Under a drone run two round rails, 10 mm thick and 60 mm apart. Loads are hung from them on flat plates, and each plate is carried by a pair of these parts.

- The plate's face is 30 mm from the plane of the rails' axes. One pair is used upside down, to carry a plate above the rails.
- Each part holds its plate by two M2.5 screws, 8 mm either side of the middle, which enter by up to 6.5 mm.
- A pair carries up to 17 N.
- The part goes on from the rail's end, slides under a firm push to trim the balance, and then stays put.
- Room: the hub's underside is 12.5 mm above the rails' axes.
- Vibration, dust, -5 to 40 °C.
- Six per aircraft, 12,000 a year.

To slide under a push and then stay, the part must grip the rails with a light spring. I mould it in PA6-GF30 with open hooks. Their 9.9 mm seats are 0.1 mm tight on the rail, and the 8 mm mouths let them give. The mouths point outward and 25° down, so a load below hangs on the closed side.

From the hooks, two struts run in to a bar 4.5 mm high. Each part carries 8.5 N, half of it per rail. At the foot of a strut, about 16 mm in from the rail, that bends a section of 6 x 3.4 mm with 66 N mm, or 6 MPa.

The bar thickens to 6.5 mm round the two screws for a full length of thread. All of it lies in one plane, 6 mm thick, so a plain two-part mould makes it, with half a degree of draft on all but the hooks' seats and mouths. Those stay straight, to grip the rail over their full width; each mould half forms only 3 mm of their depth, and the open hooks give a little as they leave its polished cores. Only the screw holes are drilled and tapped afterwards.

The part in CadQuery (millimetres):

```python
"""Hanger. Grips both rails and carries a plate: battery tray, gimbal or, upside down, the satellite disc. It lies flat; y is up, from the rails."""

from math import cos, radians, sin
import cadquery as cq

DRAFT = 1.0
RAIL_D = 10
RAIL_X = 30
CLIP_GRIP = 0.1
HANGER_W, HANGER_DROP, HANGER_BAR, HANGER_BAR_HALF, HANGER_STRUT = 6, 30, 4.5, 14.5, 3.2
HANGER_EYE_D, HANGER_MOUTH, HANGER_MOUTH_DIP, HANGER_SCREW_X = 15, 8, 25, 8
HANGER_BOSS_W, HANGER_BOSS_H = 5.5, 6.5


def polar(r, angle, centre=(0, 0)):
    return (centre[0] + r * cos(radians(angle)), centre[1] + r * sin(radians(angle)))


def drafted(profile, height, angle=DRAFT):
    """The profile raised by height, with draft on all of its walls."""
    return profile.extrude(height, taper=angle)


machined = True

bar_top = HANGER_BAR - HANGER_DROP
eye = polar(HANGER_EYE_D / 2 - 1.3, 215, (RAIL_X, 0))

# the inner side of the strut runs on through the bar, down to its underside
strut_top = (eye[0] - HANGER_STRUT / 2 + 0.3, eye[1] + 1.5)
strut_x = HANGER_BAR_HALF - HANGER_STRUT / 2
foot_x = strut_x - HANGER_BAR * (strut_top[0] - strut_x) / (strut_top[1] - bar_top)

bar = drafted(
    cq.Workplane("XY", origin=(0, bar_top - HANGER_BAR / 2, 0)).rect(2 * HANGER_BAR_HALF, HANGER_BAR),
    HANGER_W / 2, DRAFT / 2)
strut = drafted(
    cq.Workplane("XY").polyline([
        (HANGER_BAR_HALF, -HANGER_DROP), (eye[0] + HANGER_STRUT / 2, eye[1] - 1), (RAIL_X - 3, 0),
        strut_top, (foot_x, -HANGER_DROP)]).close(),
    HANGER_W / 2, DRAFT / 2)
ring = drafted(cq.Workplane("XY", origin=(RAIL_X, 0, 0)).circle(HANGER_EYE_D / 2), HANGER_W / 2, DRAFT / 2)

# the boss starts 1 mm up, inside the bar
boss_h = HANGER_BOSS_H - 1
boss = drafted(
    cq.Workplane("XY", origin=(HANGER_SCREW_X, 1 - HANGER_DROP + boss_h / 2, 0))
    .placeSketch(cq.Sketch().rect(HANGER_BOSS_W, boss_h).vertices().fillet(1)),
    HANGER_W / 2, DRAFT / 2)

side = strut.union(ring)
hanger = (
    bar.union(side).union(side.mirror("YZ"))
    .union(boss).union(boss.mirror("YZ"))
)
hanger = hanger.mirror("XY", union=True)

# the hooks open outward and down, so that the load hangs on their closed side
mouth = (
    cq.Workplane("XY")
    .center(HANGER_EYE_D / 2, 0)
    .rect(HANGER_EYE_D, HANGER_MOUTH)
    .extrude(HANGER_W, both=True)
    .union(cq.Workplane("XY").circle((RAIL_D - CLIP_GRIP) / 2).extrude(HANGER_W, both=True))
    .rotate((0, 0, 0), (0, 0, 1), -HANGER_MOUTH_DIP)
    .translate((RAIL_X, 0, 0))
)
hanger = hanger.cut(mouth).cut(mouth.mirror("YZ"))

if machined:
    hanger = hanger.cut(
        cq.Workplane("XZ")
        .pushPoints([(HANGER_SCREW_X, 0), (-HANGER_SCREW_X, 0)])
        .circle(2.5 / 2)
        .extrude(2 * HANGER_DROP, both=True)
    )

result = hanger
```
